A racing quadcopter needs an upper shell that closes on a 154 × 116 mm waisted rim at z 35 and clamps four arms, whose flat tops also lie at z 35, by M3 screws from below at (±38.5, ±57.3) and (±47.5, ±41.7), each pulling up to 310 N; coordinates are mm from the craft's centre on the ground, nose toward −y. It holds a camera, 25.4 wide and 25 high, on M2 pivot screws at y −29, z 51, tilting from level to 40° up, an SMA antenna socket with an 8 mm hexagon at the tail, a rubber button with a 13.8 mm head and 11.9 mm neck over a switch at (35.5, 9.6), and a 120 g action camera on a 12 mm strap. A key on the chassis at (15.2, 70.5) stands up to z 39, to bar a cover turned back to front. Propellers sweep above z 49 within 63.5 mm of (±101, ±83), the electronics below need air, and 3,000 are made a year.

This is the visible shell and also the upper clamp for the arms. I mould it in PC-ABS with 1.5 mm walls, as a dome that falls away where the propellers pass.

Eight 7.2 mm bosses take brass inserts in holes 7 mm deep. Ribs 0.9 mm thick run from the rim past each boss and bear on the arm's top nearly to its end, so that the arm cannot tip about its screws.

A fairing rises to z 70.4 round the camera. Its cheeks carry the pivots, and the floor between them, at z 38.5, stops the camera at level. Slides in the mould form the two pivot holes. The antenna boss points 20° upward, so its 6.5 mm hole is drilled in a jig; flats inside keep the hexagon from turning.

The strap passes through two slots about 15 mm long. Their outer lips are rounded 0.3 mm so that they do not cut it. The inner lips, round which the strap pulls under the roof, are rounded 0.5 mm: left sharp, they would be edges of about 57°, which could cut it and drop the action camera. Air goes through two intakes behind the nose recess and two sunk vents. The button sits in a keyed well.

CAD program (CadQuery, mm):

```python
"""Top cover."""

import math
import cadquery as cq

MOTOR_X, MOTOR_Y, ARM_ANGLE = 101, 83, 30
ROTORS = [("front left", 1, -1, -1, 89.5, 16), ("front right", -1, -1, 1, 95.5, 26), ("rear right", -1, 1, -1, 274, 52), ("rear left", 1, 1, 1, 263, 58)]
QUARTER = [(50.2, 0), (51.2, 11), (53.8, 21.5), (56.7, 31.5), (58, 41), (56.7, 50.5), (52, 59.5), (43.5, 66.8), (31, 72.5), (16, 75.9), (0, 77)]  # waisted outline
WALL, SHUT_DRAFT = 1.5, 3
CORNER_R = 0.7
M3_CLEAR = 3.4
INSERT_D = 4
INSERT_L = 6
RIM_Z, CROWN_Z, NOSE_Z = 35, 51, 44.6  # heights
DOME_FULLNESS = 2.2  # 2 would be an ellipse
DOME_SIZES = [1, 0.988, 0.958, 0.91, 0.84, 0.75, 0.65, 0.55, 0.45, 0.35, 0.26, 0.19, 0.14, 0.1, 0.07, 0.05]
INTAKE_Y, INTAKE_LIP_Y, INTAKE_X = -27.8, -22, 38
NOSE = [(43.8, -27.5), (44.7, -35), (43.8, -42), (40, -50), (33, -58), (22, -68)]  # side of the recess across the nose
FAIRING = [(-70, 1, 4.6, 2, 70.4), (-66, 4.6, 4.6, 2, 70.4), (-60, 8, 4.6, 2, 70.4), (-52, 10, 4.6, 2, 70.4), (-42, 10.5, 4.6, 2, 70.4), (-32, 10.4, 4.7, 2, 70.4),
           (-22, 8.2, 7, 3.5, 69.7), (-13, 5.3, 8, 9, 67), (-4, 3, 8, 16, 62.5), (5, 1.6, 6.5, 22, 57.5), (13, 1, 5, 26, 53.2), (20, 0.6, 4, 28, 49.6)]
FAIRING_FOOT_Z = 39
CHEEK = [(-32.5, 73), (-33.5, 66.5), (-38, 62), (-48, 56), (-58, 49.5), (-65, 45.8), (-72, 43.2)]  # y, z of the cheeks' edge
WELL = [(13.1, -33.6), (13.1, -46), (12.4, -54), (10.2, -60.5), (6.5, -64.8)]  # half width and y of the floor under the lens
STRAP_FROM, STRAP_TO, STRAP_W, STRAP_EDGE_R, STRAP_INNER_R = (11.2, -17.5), (8.2, -5), 2.6, 0.3, 0.5
VENT_X, VENT_Z, VENT_LEAN = 13.3, 42.2, 20
EDGE_R, FAIRING_BLEND, BOSS_BLEND, VENT_BLEND = 0.6, 1, 1.5, 1
VENT = [(45, 7.8), (50, 5.8), (55, 3.4), (60, 1.9), (66.5, 1.3)]  # y, half width of the NACA duct's floor
SMA_Y, SMA_Z, SMA_RISE, SMA_BOSS_R, SMA_WALL, SMA_HOLE = 68.7, 47.7, 20, 5.9, 1.8, 6.5  # SMA bulkhead hole
BUTTON_AT, BUTTON_D, BUTTON_SEAT_Z, BUTTON_NECK, BUTTON_LEDGE = (35.5, 9.6), 14.2, 41.5, 12, 1.2
BUTTON_KEY_W = 2.4
PIVOT_Y, PIVOT_Z, PIVOT_PAD_X, PIVOT_PAD_D, PIVOT_HOLE = -29, 51, 16.3, 7, 2.2
COVER_BOSS_D, COVER_BOSS_DEEP, COVER_RIB = 7.2, INSERT_L + 1, 0.9
KEY_INSET = (4, 7)
ROOT_FROM = 56.5
ROOT_TO = 79
ARM_SCREWS = [(67, -9), (67, 9)]
CAMERA_H = 25
SMA_AF = 8


def tan(degrees):
    return math.tan(math.radians(degrees))


ARMS = [cq.Location((sx * MOTOR_X, sy * MOTOR_Y, 0), (0, 0, 90 + sx * (90 + sy * ARM_ANGLE))) for _, sx, sy, *_ in ROTORS]
SMA_PLACE = cq.Location((0, SMA_Y, SMA_Z), (SMA_RISE - 90, 0, 0))  # z runs out along the antenna


def loft(wires, ruled=False):
    return cq.Workplane(obj=cq.Solid.makeLoft(wires, ruled)).clean()


def fillet_seam(body, parts, r, where):
    """Round the edges of the body that none of the parts it was made from had."""
    old = [edge for part in parts for edge in part.edges().vals()]
    seam = cq.Compound.makeCompound(body.edges().vals()).cut(*old).Edges()
    return body.newObject([edge for edge in seam if where(edge.positionAt(0.5))]).fillet(r).clean()


def join(body, part, r, where=lambda at: True):
    """Add the part and round the edges where it meets the body."""
    return fillet_seam(body.union(part), (body, part), r, where)


def carve(body, tool, r, where=lambda at: True):
    """Cut the tool away and round the edges where it breaks through the body."""
    return fillet_seam(body.cut(tool), (body, tool), r, where)


def outline(z, inset=0.0, size=1.0):
    """The waisted outline at height z, moved inward by inset and then scaled."""
    half = [(x, -y) for x, y in QUARTER[:0:-1]] + QUARTER
    ring = [cq.Vector(x, y, 0) for x, y in half + [(-x, y) for x, y in half[-2:0:-1]]]
    points = []
    for before, here, after in zip(ring[-1:] + ring, ring, ring[1:] + ring[:1]):
        along = ((here - before).normalized() + (after - here).normalized()).normalized()
        points.append((here + cq.Vector(-along.y, along.x, 0) * inset) * size + cq.Vector(0, 0, z))
    steps = [0.0]
    for here, after in zip(ring, ring[1:] + ring[:1]):
        steps.append(steps[-1] + (after - here).Length)
    return cq.Wire.assembleEdges([cq.Edge.makeSpline(points, periodic=True, parameters=steps)])


def waisted(levels):
    return loft([outline(*level) for level in levels])


def on_outline(k, sx, sy):
    """A place on the outline whose x points outward."""
    (x0, y0), (x, y), (x1, y1) = QUARTER[k - 1:k + 2]
    return cq.Location((sx * x, sy * y, 0), (0, 0, math.degrees(math.atan2(sy * (x0 - x1), sx * (y1 - y0)))))


def block(x0, x1, y0, y1, z0, z1, draft):
    """A block with these sizes at z0, which narrows toward z1."""
    lean = abs(z1 - z0) * tan(draft)
    (x0, x1), (y0, y1) = sorted((x0, x1)), sorted((y0, y1))
    wires = [
        cq.Workplane(origin=((x0 + x1) / 2, (y0 + y1) / 2, z)).rect(x1 - x0 - 2 * less, y1 - y0 - 2 * less).val()
        for z, less in ((z0, 0), (z1, lean))
    ]
    return cq.Solid.makeLoft(wires, True)


def post(x, y, d, z0, z1, draft):
    """A round post of diameter d at z0, which narrows toward z1."""
    at, up, height = cq.Vector(x, y, z0), cq.Vector(0, 0, 1), z1 - z0
    if draft:
        return cq.Solid.makeCone(d / 2, d / 2 - height * tan(draft), height, at, up)
    return cq.Solid.makeCylinder(d / 2, height, at, up)


def dome(wall=0.0):
    return waisted([(RIM_Z + (CROWN_Z - wall - RIM_Z) * (1 - size ** DOME_FULLNESS) ** (1 / DOME_FULLNESS), wall, size) for size in DOME_SIZES])


def fairing(wall=0.0):
    """The teardrop over the camera, or the room in it."""
    rows = [(y, flat, r - wall, lean, top - wall * 1.05) for y, flat, r, lean, top in FAIRING if not wall or y > WELL[2][1]]
    wires = []
    for y, flat, r, lean, top in rows:
        high = top - FAIRING_FOOT_Z
        a = math.radians(lean)
        shoulder = (flat + r * math.cos(a), high - r + r * math.sin(a))
        foot = shoulder[0] + shoulder[1] * tan(lean)
        b = (a + math.pi / 2) / 2
        bend = (flat + r * math.cos(b), high - r + r * math.sin(b))
        wires.append(
            cq.Workplane(cq.Plane((0, y, FAIRING_FOOT_Z), (1, 0, 0), (0, -1, tan(SHUT_DRAFT) * (y < -55))))
            .moveTo(-shoulder[0], shoulder[1])
            .lineTo(-foot, 0)
            .lineTo(foot, 0)
            .lineTo(*shoulder)
            .threePointArc(bend, (flat, high))
            .lineTo(-flat, high)
            .threePointArc((-bend[0], bend[1]), (-shoulder[0], shoulder[1]))
            .close()
            .val()
        )
    solid = loft(wires)
    if wall:  # it ends inside the well, so that the cheeks are solid
        solid = solid.cut(cq.Workplane("XZ", origin=(0, WELL[0][1] - 6, 0)).rect(200, 200).extrude(100))
    return solid


def nose_step(wall=0.0):
    """The flat recess across the nose, or the wall under it, which stops short at the intakes and leaves them open."""
    wires = []
    for z in (NOSE_Z - wall, CROWN_Z + 2):
        lean = (z - NOSE_Z) * tan(SHUT_DRAFT)
        side = [(x + wall + (z - NOSE_Z) * tan(20), y + (wall + lean) * (k == 0)) for k, (x, y) in enumerate(NOSE)]
        (x0, y0), (x1, y1), lip, sill = side[0], side[-1], INTAKE_LIP_Y + wall + lean, INTAKE_Y + lean
        section = (
            cq.Workplane(origin=(0, 0, z))
            .spline(side)
            .lineTo(x1, y1 - 10)
            .lineTo(-x1, y1 - 10)
            .lineTo(-x1, y1)
            .spline([(-x, y) for x, y in side])
        )
        if wall:
            inner, outer = PIVOT_PAD_X + 1.2 + lean, INTAKE_X - lean
            half = [(inner, lip - 0.7), (inner, sill), (outer, sill), (outer, y0 + 1.5), (x0, y0)]
            section = section.polyline([(-x, y) for x, y in half[::-1]] + half)
        else:
            section = section.moveTo(-x0, y0).threePointArc((0, lip), (x0, y0))
        wires.append(section.wire().val())
    return loft(wires, ruled=True)


def camera_well(wall=0.0):
    """The hollow between the cheeks, whose floor stops the camera at level; or the wall round it."""
    floor = PIVOT_Z - CAMERA_H / 2
    wires = []
    for z in (floor - wall * 0.75, CHEEK[0][1] + 1):
        more = (z - floor) * tan(1) + wall
        back = WELL[0][1] + (z - floor) * tan(SHUT_DRAFT if wall else 1) - wall
        side = [(WELL[0][0] + more, back)] + [(x + more, y - more * 0.25 * k) for k, (x, y) in enumerate(WELL[1:], 1)]
        (x0, y0), (x1, y1) = side[0], side[-1]
        wires.append(
            cq.Workplane(origin=(0, 0, z))
            .spline(side)
            .lineTo(-x1, y1)
            .spline([(-x, y) for x, y in side])
            .moveTo(-x0, y0)
            .lineTo(x0, y0)
            .wire()
            .val()
        )
    return loft(wires, ruled=True).faces("<Z").edges("not >Y").fillet(CORNER_R + wall * 0.75).clean()


def vent(side, wall=0.0):
    """A NACA duct, or the wall round it, which ends just short of the mouth."""
    wires = []
    for z in (VENT_Z - wall, CROWN_Z):
        more = (z - VENT_Z) * tan(VENT_LEAN) + wall * 1.15
        mouth = VENT[0][0] + (1.1 if wall else 0.2) - (z - VENT_Z) * tan(SHUT_DRAFT + bool(wall))
        edge = [(VENT[0][1] + more, mouth)] + [(half + more, y) for y, half in VENT[1:]]
        (x0, y0), (x1, y1) = edge[0], edge[-1]
        wires.append(
            cq.Workplane(origin=(side * VENT_X, 0, z))
            .spline(edge, tangents=[(-0.36, 1), (0, 1)])
            .threePointArc((0, y1 + x1), (-x1, y1))
            .spline([(-x, y) for x, y in edge], tangents=[(0.36, 1), (0, 1)])
            .moveTo(-x0, y0)
            .lineTo(x0, y0)
            .wire()
            .val()
        )
    solid = loft(wires, ruled=True)
    if not wall:
        solid = solid.faces("<Z").edges("not <Y").fillet(VENT_BLEND).clean()
    return solid


def antenna_boss(wall=0.0):
    r, flare, deep = SMA_BOSS_R - wall, math.radians(2 if wall else 14), 8
    x, y = r * math.cos(flare), r * math.sin(flare)
    foot = x + (y + deep) * math.tan(flare)
    solid = (
        cq.Workplane(cq.Plane(SMA_PLACE))
        .workplane(offset=-SMA_WALL * bool(wall))
        .moveTo(x, -y)
        .threePointArc((0, -r), (-x, -y))
        .lineTo(-foot, deep)
        .lineTo(foot, deep)
        .close()
        .extrude(-22)
    )
    if not wall:
        solid = solid.faces(">Y").edges("not <Z").fillet(0.7).clean()
    return solid.cut(cq.Workplane(origin=(0, 0, FAIRING_FOOT_Z + (0.5 if wall else 1))).rect(200, 200).extrude(-50))


def pivot_seats():
    """The two pads on which the camera screws bear."""
    r, foot, draft = PIVOT_PAD_D / 2, NOSE_Z - 1, 0.7
    half = PIVOT_PAD_X + (PIVOT_Z - 1 - foot) * tan(draft)
    return (
        cq.Workplane("YZ")
        .moveTo(PIVOT_Y - r, PIVOT_Z)
        .lineTo(PIVOT_Y - r - 0.3, foot)
        .lineTo(PIVOT_Y + r + 0.3, foot)
        .lineTo(PIVOT_Y + r, PIVOT_Z)
        .threePointArc((PIVOT_Y, PIVOT_Z + r), (PIVOT_Y - r, PIVOT_Z))
        .close()
        .extrude(half + 1, both=True)
        .intersect(cq.Workplane(obj=block(-half, half, PIVOT_Y - 2 * r, PIVOT_Y + 2 * r, foot, PIVOT_Z + 2 * r, draft)))
    )


def cover_bosses():
    return [(arm * cq.Location((x, y, 0))).toTuple()[0][:2] for arm in ARMS for x, y in ARM_SCREWS]


def cover_ribs():
    """Ribs from the rim past each boss, which bear on the arm's root from end to end, and the one that meets the chassis's key if the cover is turned round."""
    spans = [(x0, x1, y) for x, y in ARM_SCREWS for x0, x1 in ((ROOT_FROM - 6, x - INSERT_D / 2 - 1), (x + INSERT_D / 2 + 1, ROOT_TO - 0.5))]
    ribs = [block(x0, x1, y - COVER_RIB / 2, y + COVER_RIB / 2, RIM_Z, CROWN_Z, -0.6).moved(arm) for arm in ARMS for x0, x1, y in spans]
    return ribs + [block(-KEY_INSET[1] + 0.4, -KEY_INSET[1] + 0.4 + COVER_RIB, -2.5, 2.5, RIM_Z, CROWN_Z, -0.6).moved(on_outline(9, -1, -1))]


def button_key(play, z0, z1):
    """The lug that keeps the button's slanted top in line with the dome, or its notch."""
    return block(-BUTTON_D / 2 + 0.3 - play, 0.5 - BUTTON_NECK / 2, -BUTTON_KEY_W / 2 - play, BUTTON_KEY_W / 2 + play, z0, z1, 0)


def strap_slots():
    (x0, y0), (x1, y1), width = STRAP_FROM, STRAP_TO, STRAP_W - 0.4
    length, angle = math.hypot(x1 - x0, y1 - y0) + width, math.degrees(math.atan2(y1 - y0, x1 - x0))
    slots = cq.Workplane(origin=(0, 0, CROWN_Z + 1))
    for side in (1, -1):
        slots = slots.moveTo(side * (x0 + x1) / 2, (y0 + y1) / 2).slot2D(length, width, side * angle)
    return slots.extrude(20, taper=-1)


def cover_skin():
    skin = carve(dome(), nose_step(), EDGE_R, lambda at: at.z > NOSE_Z + 0.1)
    skin = join(skin, fairing(), FAIRING_BLEND)
    skin = join(skin, antenna_boss(), BOSS_BLEND)
    skin = carve(skin, cq.Workplane().add(vent(1)).add(vent(-1)), EDGE_R)
    cheeks = (  # the cheeks fall from the roof's edge to the chin
        cq.Workplane("YZ")
        .spline(CHEEK)
        .lineTo(CHEEK[-1][0], CHEEK[0][1])
        .close()
        .extrude(PIVOT_PAD_X + 1, both=True)
    )
    skin = skin.cut(cheeks).union(pivot_seats()).cut(camera_well())
    skin = carve(skin, strap_slots(), STRAP_EDGE_R)  # the outer lips; the inner ones are rounded once the room is cut
    return (
        skin.cut(cq.Workplane(obj=post(*BUTTON_AT, BUTTON_D, BUTTON_SEAT_Z, CROWN_Z, -1)))
        .cut(cq.Workplane(obj=post(*BUTTON_AT, BUTTON_NECK, BUTTON_SEAT_Z - 3, BUTTON_SEAT_Z + 1, 0)))
        .cut(cq.Workplane(obj=button_key(0.1, BUTTON_SEAT_Z - 3, BUTTON_SEAT_Z + 1).moved(cq.Location((*BUTTON_AT, 0)))))
    )


def cover_room():
    room = (
        dome(WALL)
        .cut(nose_step(WALL))
        .union(fairing(WALL))
        .union(antenna_boss(1.2))
        .cut(cq.Workplane().add(vent(1, WALL - 0.2)).add(vent(-1, WALL - 0.2)))
    )
    room = carve(room, camera_well(WALL + 0.4), CORNER_R, lambda at: at.y < WELL[0][1] - 6)
    room = carve(room, cq.Workplane(obj=post(*BUTTON_AT, BUTTON_D + 2.4, BUTTON_SEAT_Z - BUTTON_LEDGE, CROWN_Z, -1)), CORNER_R)
    bosses = [post(x, y, COVER_BOSS_D, RIM_Z, CROWN_Z, -1).cut(post(x, y, M3_CLEAR, RIM_Z, CROWN_Z, 0.6)) for x, y in cover_bosses()]
    flats = [block(side * (SMA_AF / 2 + 0.1), side * SMA_BOSS_R, SMA_Y - 5.5, SMA_Y, SMA_Z + 4, SMA_Z - 3, 0.6) for side in (1, -1)]  # flats that hold the socket's hexagon
    inserts = [post(x, y, INSERT_D, RIM_Z, RIM_Z + COVER_BOSS_DEEP, 0.6) for x, y in cover_bosses()]
    return (
        room.cut(cq.Workplane().add(bosses))
        .cut(cq.Workplane().add(cover_ribs()))
        .cut(cq.Workplane().add(flats))
        .union(cq.Workplane().add(inserts))
    )


def cover_side_holes():
    """The two camera pivots and the antenna socket's hole."""
    pivots = [cq.Solid.makeCylinder(PIVOT_HOLE / 2, 6, cq.Vector(side * (PIVOT_PAD_X - 4), PIVOT_Y, PIVOT_Z), cq.Vector(side, 0, 0)) for side in (1, -1)]
    return pivots + [cq.Solid.makeCylinder(SMA_HOLE / 2, 4, cq.Vector(0, 0, -3), cq.Vector(0, 0, 1)).moved(SMA_PLACE)]


cover = carve(
    cover_skin(),
    cover_room(),
    STRAP_INNER_R,
    lambda at: at.z > CROWN_Z and STRAP_FROM[1] - STRAP_W < at.y < STRAP_TO[1] + STRAP_W,
)  # the strap slots' inner lips, round which the strap pulls

result = cover.cut(cq.Workplane().add(cover_side_holes()))
```
